Foot of a floor-mounted milling robot, whose first joint turns on top. Datum: top of the 25 mm steel floor plates z=0, joint axis x=y=0.

- Floor bolts: M24 into the floor plates at (±370,±275), (±275,±370).
- Joint flange: spigot Ø340 on z=224; twelve M16 from below, Ø280 circle, first at 15°.
- Above z=236 a lug sweeps radius 330.
- Cable tube Ø100: flange Ø140 against z=194 from below; four M6, Ø124 circle, first at 45°.
- Stop block 50×40 at x=−295 slides ±120 in y on z=208; end blow 115 kN.
- Its cover on z=302: M12 at x=−356, y=±35, ±105; Ø12 dowels at y=±142.
- Connector box on x=−370: M6 at y=±110, z=80, 260; M8 earth at y=108, z=215; cable frame 150×94 at z=110.
- Cable pan on z=12: M6 at (±356,±130), (±130,±356).
- Load: 25 kN m overturning, 16 kN m twisting.
- 3,000 a year.

The base must spread 25 kN m from a 340 mm spigot to bolts 740 mm apart, and leave room inside for cables. A hollow body that widens downward does both. At 3,000 a year I sand cast it in ductile iron with one core, with walls of about 16 mm.

The foot is 830 mm square. Only four corner pads are machined to stand on the floor plates; the underside between them lies 12 mm higher, so the base cannot rock on its middle and the cable pan has its place. The overturning moment pulls about 10 kN on each of four bolts, or up to 14 kN on each of two over a corner, through a flange 30 mm thick.

The roof is 30 mm thick between the joint's seat and the screw heads. Each corner slope has a window that narrows downward.

A tower at the back carries the stop's cover at z=302. Its cheeks stay outside the lug's sweep. The stop's track is milled into the shelf between them, 280 mm long for the 40 mm block and its travel. A 160 × 110 mm duct below lets the cables in.

The model, in build123d:

```python
"""Base."""

import math
from collections import namedtuple
from functools import cache
from build123d import *

CENTRE = [(0, 0)]
STOCK = 4
DRAFT = 2
LEAD_IN = 0.5
WIDE = 0.12
LEAD_ANGLE = 30
PITCH = {3: 0.5, 4: 0.7, 5: 0.8, 6: 1, 8: 1.25, 10: 1.5, 12: 1.75, 16: 2, 20: 2.5, 24: 3}
CLEARANCE = {3: 3.4, 4: 4.5, 5: 5.5, 6: 6.6, 8: 9, 10: 11, 12: 13.5, 16: 17.5, 20: 22, 24: 26}
DRILL_POINT = 140
Cut = namedtuple("Cut", "kind side at size mouth floor pitch lead", defaults=[None, 0])


def ring(radius, count, start=0.0, about=(0, 0)):
    """Places evenly spaced on a circle."""
    return [polar(radius, start + 360 * k / count, about) for k in range(count)]


def polar(radius, angle, about=(0, 0)):
    return about[0] + radius * math.cos(math.radians(angle)), about[1] + radius * math.sin(math.radians(angle))


def grid(us, vs):
    return [(u, v) for u in us for v in vs]


FOOT, FOOT_CORNER, FOOT_PAD, FOOT_SIDE = 415, 295, 225, 380
FOOT_RELIEF, FOOT_TOP = 12, 32
FOOT_BOLT = (370, 275)
FOOT_BOLTS = [(sx * a, sy * b) for sx, sy in grid((1, -1), (1, -1)) for a, b in (FOOT_BOLT, FOOT_BOLT[::-1])]
BASE_ROWS = [(FOOT_RELIEF, 374, 428, 384, 40), (88, 324, 359, 331, 55), (164, 274, 290, 278, 70), (181, 256, 269, 260, 85), (193, 228, 237, 232, 100), (201, 190, 194, 193, 115)]
BASE_ROOM = [(-50, 340, 394, 348, 30), (36, 338, 385, 346, 30), (156, 260, 276, 264, 55), (176, 226, 236, 230, 85), (190, 180, 186, 184, 100)]
BASE_WALL, BASE_BOW, FLANGE_BOW = 16, 0.09, 400  # the front's bow as a share of its reach, and the reach of the flange under it
RECESS = (206, 140, 98)  # in the front, under the turntable: back wall, wide, floor
BASE_TOP, A1_SEAT, BASE_CEILING = 230, 224, 194
WINDOW = (168, 88, 92, 18, 124)  # wide at the top and at the bottom, high along the slope, corner, centre height
TOWER_BACK, TOWER_WALL, TOWER_CHEEK, TOWER_WIDTH, TOWER_SHELF, TOWER_TOP = -370, -342, -304, 326, 226, 302
UPPER_TRACK = 12
DUCT = (160, 110, 25, 110)  # the cables' way into the connector box
STOP_X = -295
STOP_FLOOR = 208
STOP_TRAVEL = 120
STOP_BLOCK = (50, 40, TOWER_TOP + UPPER_TRACK - STOP_FLOOR - 1)
A1_CARRIER = 340
TUBE = 100
BASE = {
    "feet": Cut("face", "-Z", grid((-300, 300), (-300, 300)), (250, 250, 0), -10, 0),
    "carrier screw seats": Cut("bore", "-Z", ring(140, 12, 15), 30, 185, BASE_CEILING),
    "tube flange seat": Cut("bore", "-Z", CENTRE, 150, 185, BASE_CEILING),
    "tube screws": Cut("tap", "-Z", ring(62, 4, 45), 6, BASE_CEILING, BASE_CEILING + 14),
    "pan screws": Cut("tap", "-Z", [*grid((-356, 356), (-130, 130)), *grid((-130, 130), (-356, 356))], 6, FOOT_RELIEF, FOOT_RELIEF + 11),
    "top": Cut("face", "+Z", CENTRE, 420, 240, BASE_TOP),
    "carrier seat": Cut("seat", "+Z", CENTRE, A1_CARRIER + WIDE, BASE_TOP, A1_SEAT),
    "tube bore": Cut("seat", "+Z", CENTRE, TUBE, A1_SEAT, BASE_CEILING - 1),
    "carrier screws": Cut("drill", "+Z", ring(140, 12, 15), CLEARANCE[16], A1_SEAT, BASE_CEILING - 1),
    "bolt seats": Cut("bore", "+Z", FOOT_BOLTS, 58, FOOT_TOP + 2, FOOT_TOP - 2),
    "bolts": Cut("bore", "+Z", FOOT_BOLTS, CLEARANCE[24], FOOT_TOP - 2, -0.5),
    "tower top": Cut("face", "+Z", [(-342, 0)], (86, TOWER_WIDTH + 24, 0), TOWER_TOP + 10, TOWER_TOP),
    "stop track": Cut("pocket", "+Z", [(STOP_X, 0)], (STOP_BLOCK[0] + 0.8, STOP_BLOCK[1] + 2 * STOP_TRAVEL, 11), 230, STOP_FLOOR),
    "cover screws": Cut("tap", "+Z", grid([-356], (-105, -35, 35, 105)), 12, TOWER_TOP, TOWER_TOP - 24),
    "cover dowels": Cut("ream", "+Z", grid([-356], (-142, 142)), 12, TOWER_TOP, TOWER_TOP - 20),
    "box face": Cut("pocket", "-X", [(0, 160)], (TOWER_WIDTH + 24, 324, 11), -390, TOWER_BACK),
    "box screws": Cut("tap", "-X", grid((-110, 110), (80, 260)), 6, TOWER_BACK, TOWER_BACK + 13),
    "earth screw": Cut("tap", "-X", [(108, 215)], 8, TOWER_BACK, TOWER_BACK + 16),
}
SIDES = {"+X": (1, 0, 0), "-X": (-1, 0, 0), "+Y": (0, 1, 0), "-Y": (0, -1, 0), "+Z": (0, 0, 1), "-Z": (0, 0, -1)}


def spot(side, at, level):
    """The point at a level on the side's axis, with at as its other two coordinates."""
    point = list(at)
    point.insert("XYZ".index(side[1]), level)
    return Vector(point)


def facing(side, at=(0, 0), level=0):
    """A plane that looks toward a side."""
    return Plane(spot(side, at, level), x_dir=(0, 1, 0) if side[1] == "X" else (1, 0, 0), z_dir=SIDES[side])


def outline(points, plane=Plane.XY, radius=0):
    """A polygon, with rounded corners if a radius is given."""
    points = list(points)
    if sum(a[0] * b[1] - a[1] * b[0] for a, b in zip(points, points[1:] + points[:1])) < 0:
        points.reverse()
    with BuildSketch(plane) as sketch:
        Polygon(*points, align=None)
        if radius:
            fillet(sketch.vertices(), radius)
    return sketch.sketch


def oblong(plane, length, width, radius=0, at=CENTRE):
    with BuildSketch(plane) as sketch, Locations(*at):
        if radius == min(length, width) / 2:
            SlotOverall(max(length, width), 2 * radius, rotation=90 * (width > length))
        elif radius:
            RectangleRounded(length, width, radius)
        else:
            Rectangle(length, width)
    return sketch.sketch


def turn(outside, inside=(), axis="Z", at=(0, 0), mode=Mode.ADD):
    """Revolves (radius, level) points about an axis. Without an inside the body is solid."""
    inside = list(inside) or [(0, outside[0][1])]
    if inside[-1][0] == 0:
        inside.append((0, outside[-1][1]))
    frame = facing("+" + axis, at)
    half = Plane(frame.origin, x_dir=frame.x_dir, z_dir=-frame.y_dir)
    revolve(outline(dict.fromkeys([*outside, *inside[::-1]]), half), Axis(frame.origin, frame.z_dir), mode=mode)


def drum(diameter, start, end, axis="Z", at=(0, 0), mode=Mode.ADD):
    turn([(diameter / 2, start), (diameter / 2, end)], axis=axis, at=at, mode=mode)


def pitch_of(cut):
    return cut.pitch or PITCH[cut.size]


def pilot_hole(cut):
    """The drill that goes first, and how far its full diameter runs past the feature's floor."""
    if cut.kind == "tap":
        return round(cut.size - pitch_of(cut), 1), 2 * pitch_of(cut)
    return (cut.size - 0.2, 1) if cut.kind == "ream" else (cut.size, 0)


@cache
def cutter(kind, size, depth, pitch, lead):
    """What one machined feature takes away, from its mouth at z = 0 downward."""
    with BuildPart(mode=Mode.PRIVATE) as tool:
        if kind == "notch":
            loft([oblong(Plane.XY.offset(-down), size[0] - 2 * down, size[1] - 2 * down, size[2] - down) for down in (0, depth)], ruled=True)
        elif isinstance(size, tuple):
            extrude(oblong(Plane.XY, *size), -depth)
        elif kind in ("drill", "tap", "ream"):
            drill, past = pilot_hole(Cut(kind, "+Z", CENTRE, size, 0, -depth, pitch))
            point = drill / 2 / math.tan(math.radians(DRILL_POINT / 2))
            mouth = [(lead / 2, 0), (size / 2, (size - lead) / 2)] if lead else [(size / 2, 0)]
            turn([*mouth, (size / 2, -depth), (drill / 2, -depth), (drill / 2, -depth - past), (0, -depth - past - point)])
        elif kind == "seat":
            long, high = (lead, lead * math.tan(math.radians(LEAD_ANGLE))) if lead else (LEAD_IN, LEAD_IN)
            turn([(size / 2 + high, 0), (size / 2, -long), (size / 2, -depth)])
        else:
            drum(size, -depth, 0)
    return tool.part.solid()


def machine(*cuts):
    """Takes faces, seats and holes off the piece that is being built."""
    tools = [facing(cut.side, at, cut.mouth).location * cutter(cut.kind, cut.size, abs(cut.mouth - cut.floor), cut.pitch, cut.lead) for cut in cuts for at in cut.at]
    if tools:
        add(tools, mode=Mode.SUBTRACT)


def evenly(rows, steps, count):
    """Rows at even steps, on curves that pass through the given ones and never overshoot them."""
    rates = [[(v - u) / h for u, v in zip(a, b)] for a, b, h in zip(rows, rows[1:], steps)]
    slopes = [rates[0], *([2 * p * q / (p + q) if p * q > 0 else 0 for p, q in zip(a, b)] for a, b in zip(rates, rates[1:])), rates[-1]]
    for i in range(count):
        s, k = i * sum(steps) / (count - 1), 0
        while k < len(steps) - 1 and s > steps[k]:
            s, k = s - steps[k], k + 1
        t, h = s / steps[k], steps[k]
        yield [(1 + 2 * t) * (1 - t) ** 2 * a + t * (1 - t) ** 2 * h * p + t * t * (3 - 2 * t) * b + t * t * (t - 1) * h * q for a, b, p, q in zip(rows[k], rows[k + 1], slopes[k], slopes[k + 1])]


def base_section(z, side, diagonal, front, blend):
    """Flat sides and back, four corner faces, and a bowed front."""
    span, flank = diagonal * math.sqrt(2), (1 - BASE_BOW) * front
    left = [(flank, span - flank), (span - side, side), (side - span, side), (-side, span - side)]
    right = [(x, -y) for x, y in left[::-1]]
    with BuildSketch(Plane.XY.offset(z)) as sketch:
        with BuildLine():
            Polyline(*left, *right)
            ThreePointArc(right[-1], (front, 0), left[0])
        make_face()
        fillet(sketch.vertices(), blend)
    return sketch.sketch


def recess(wall=0):
    back, wide, floor = RECESS
    return oblong(Plane.XY.offset(floor - wall), 200, wide + 2 * wall, 16 + wall, [(back - wall + 100, 0)])


@cache
def base_skin():
    parting = Plane.XY.offset(FOOT_RELIEF)
    corner = [(FOOT_SIDE, FOOT_PAD - 30), (FOOT, FOOT_PAD), (FOOT, FOOT_CORNER), (FOOT_CORNER, FOOT), (FOOT_PAD, FOOT), (FOOT_PAD - 30, FOOT_SIDE)]
    corners = [[tuple(Vector(p).rotate(Axis.Z, a))[:2] for p in corner] for a in (0, 90, 180, 270)]
    with BuildPart() as skin:
        loft([base_section(*row) for row in evenly(BASE_ROWS, (4, 4, 2, 2, 2), 15)])
        turn([(202, 180), (200, BASE_TOP + STOCK)])
        extrude(recess(), 160, taper=-DRAFT, mode=Mode.SUBTRACT)
        extrude(outline(sum(corners, []), parting, 30), FOOT_TOP - FOOT_RELIEF, taper=DRAFT)
        extrude(base_section(FOOT_RELIEF, 360, 410, FLANGE_BOW, 40), FOOT_TOP - FOOT_RELIEF, taper=DRAFT)
        for foot in corners:
            extrude(outline(foot, parting, 18), FOOT_RELIEF + STOCK, dir=(0, 0, -1), taper=DRAFT)
        back = TOWER_BACK - 9
        loft([oblong(parting, 260, TOWER_WIDTH + 10, 12, [(back + 130, 0)]), oblong(Plane.XY.offset(TOWER_SHELF), 252, TOWER_WIDTH, 12, [(back + 130, 0)])])
        outer, inner = TOWER_WIDTH / 2, TOWER_WIDTH / 2 - BASE_WALL
        cheek = [(back + 4, outer), (TOWER_CHEEK, outer), (TOWER_CHEEK, inner), (TOWER_WALL + 2, inner)]
        with BuildSketch(Plane.XY.offset(TOWER_SHELF)) as wall:
            add(outline([*cheek, *((x, -y) for x, y in cheek[::-1])]))
            fillet(wall.vertices().sort_by(Axis.X)[:2], 12)
            fillet([v for v in wall.vertices() if v.X > TOWER_WALL], 6)
        extrude(amount=TOWER_TOP + STOCK - TOWER_SHELF, taper=1.2)
    return skin.part


@cache
def base_room():
    top, bottom, high, corner, middle = WINDOW
    (z0, _, r0, *_), (z1, _, r1, *_) = BASE_ROWS[1:3]
    face = Plane((r0 + (r1 - r0) * (middle - z0) / (z1 - z0), 0, middle), x_dir=(0, 1, 0), z_dir=(z1 - z0, 0, r0 - r1))
    window = outline([(-top / 2, high / 2), (top / 2, high / 2), (bottom / 2, -high / 2), (-bottom / 2, -high / 2)], face, corner)
    with BuildPart() as room:
        for angle in (45, 135, 225, 315):
            extrude(Rot(0, 0, angle) * window, 2 * BASE_WALL, both=True)
        extrude(oblong(Plane.XY, -TOWER_BACK, TOWER_WIDTH + 24, at=[(TOWER_BACK / 2, 0)]), TOWER_SHELF, mode=Mode.SUBTRACT)
        loft([base_section(*row) for row in BASE_ROOM], ruled=True)
        extrude(recess(BASE_WALL), 160, mode=Mode.SUBTRACT)
        turn([(TUBE / 2 - STOCK, 180), (TUBE / 2 - 2 * STOCK, 280)])
        extrude(oblong(Plane.YZ.offset(-200), *DUCT[:3], [(0, DUCT[3])]), -220)
        extrude(oblong(Plane.YZ.offset(-160), TOWER_WIDTH - 40, 166, 20, [(0, 105)]), TOWER_BACK + 182)
    return room.part


skin = base_skin()
room = base_room()
cuts = BASE

with BuildPart() as piece:
    add(skin)
    add(room, mode=Mode.SUBTRACT)
    machine(*(cuts or {}).values())

result = piece.part
```
